A drone's fuselage is skinned in two lengths, and this piece joins them where the front pod meets the tail cone. Origin: fuselage axis at the joint, y aft.

Requirements:
- Both skins are 1.2 mm thick, with a 0.3 mm gap between their ends. Outside, the section there is 180 mm wide, 83 mm high above the axis and 81 mm deep below it, tapering aft.
- Glass tapes inside the side seams stop 11 mm short of the joint on either side.
- The tail, about 1.5 kg centred 500 mm aft, bends the joint with 22 N m at 3 g.
- Leads to the tail need a clear circle of 120 mm about the axis.
- The section must stay in shape while the skins are bonded on.
- Service from -20 °C to 85 °C, which the black tail cone reaches in the sun; 120 a year.

The skins need a lap to glue to and something to hold them round. One ring does both. It reaches 10 mm into each skin, just short of the tapes, and follows the tapering form 0.05 mm inside them.

The bond is lightly loaded. 22 N m round a section of about 85 mm radius gives 1 N per mm of edge, or 0.1 MPa over a 10 mm lap.

The lap is only 1.45 mm thick and would bend out of shape alone, so a 2 mm web stands inward at the joint and makes it a frame. The web's opening is 144 x 134 mm with 56 mm corners, which leaves the leads their circle.

Behind the web the inside narrows toward its open end, which would trap a plain mould core. At 120 a year I print it in a tough resin. It must be a grade for 120 °C, cured in the oven, as many tough resins soften well below 85 °C.

The part in build123d (millimetres):

```python
"""Joint ring. A lap strap under the seam of pod and cone, with a web that makes it a frame.

Drawn in the fuselage's own frame: the joint, the brief's origin, lies at y = 200.
"""

import math
from functools import cache
from build123d import *

HULL = [  # y, half width, depth under the axis, height over it
    (-456, 0, 0, 0), (-420, 44, 35, 39), (-340, 79, 55, 79), (-200, 103, 73, 95), (0, 110, 95, 95),
    (200, 90, 81, 83), (400, 62, 55, 69), (600, 38, 32, 51), (838, 27, 27, 27)]
HULL_FULLNESS, HULL_DRAFT = 2.9, 1.5
SHELL, HUB_WALL = 1.2, 1.5
POD = (-425, 200)  # here pod and cone are formed apart and lap on a ring
LAP = 10  # how far the ring reaches into each skin


def cut(*solids):
    """Takes these from the part that is being built."""
    add(list(solids), mode=Mode.SUBTRACT)


def fair(points):
    return Edge.make_spline([Vector(p) for p in points], parameters=list(range(len(points))))


HULL_CURVE = Edge.make_spline([Vector(*row[1:]) for row in HULL], parameters=[math.sqrt(row[0] - HULL[0][0]) for row in HULL]).geom_adaptor()


def hull_point(y, turn, side):
    """A point of the outside: turn runs from 0 on the left flank to pi on the right, over the top (1) or the belly (-1)."""
    half, under, over = HULL_CURVE.Value(math.sqrt(y - HULL[0][0])).Coord()
    high = over if side > 0 else under
    power = 2 + (HULL_FULLNESS - 2) * math.sin(math.pi / 2 * max(half - HULL[-1][1], 0) / (HULL[4][1] - HULL[-1][1]))
    c, s = math.cos(turn), math.sin(turn)
    size = (abs(c) ** power + abs(s) ** power) ** (1 / power)
    return Vector((half - math.tan(math.radians(HULL_DRAFT)) * high * s / size) * c / size, y, side * high * s / size)


def hull_points(y, side, off, lift=0):
    """Half a section, off from the outside square to the skin."""
    points = []
    for k in range(17):
        turn = math.pi * k / 16
        way = (hull_point(y, turn + 1e-4, side) - hull_point(y, turn - 1e-4, side)).normalized()
        out = Vector(way.Z, 0, -way.X) * side
        slope = (hull_point(y + 0.1, turn, side) - hull_point(y - 0.1, turn, side)).dot(out) / 0.2
        point = hull_point(y, turn, side) + out * off * math.hypot(1, slope)
        points.append(Vector(point.X, y, (point.Z if 0 < k < 16 else 0) + side * lift))
    return points


def stations(span):
    """Where the sections lie: closer toward the nose."""
    first, last = (math.sqrt(y - HULL[0][0]) for y in span)
    count = max(round((last - first) / 1.2), 3)
    return [HULL[0][0] + (first + (last - first) * k / count) ** 2 for k in range(count + 1)]


@cache
def hull(span, off):
    return Solid.make_loft([Wire([fair(hull_points(y, 1, off)), fair(hull_points(y, -1, off)[::-1])]) for y in stations(span)])


LAP_OUT, LAP_IN = -SHELL - 0.05, -SHELL - HUB_WALL

y = POD[1]
with BuildPart() as p:
    add(hull((y - LAP, y + LAP), LAP_OUT))
    cut(hull((y - LAP - 1, y - 1), LAP_IN), hull((y + 1, y + LAP + 1), LAP_IN))
    with BuildSketch(Plane.XZ.offset(-y)):
        RectangleRounded(144, 134, 56)
    extrude(amount=LAP, both=True, mode=Mode.SUBTRACT)

result = p.part
```
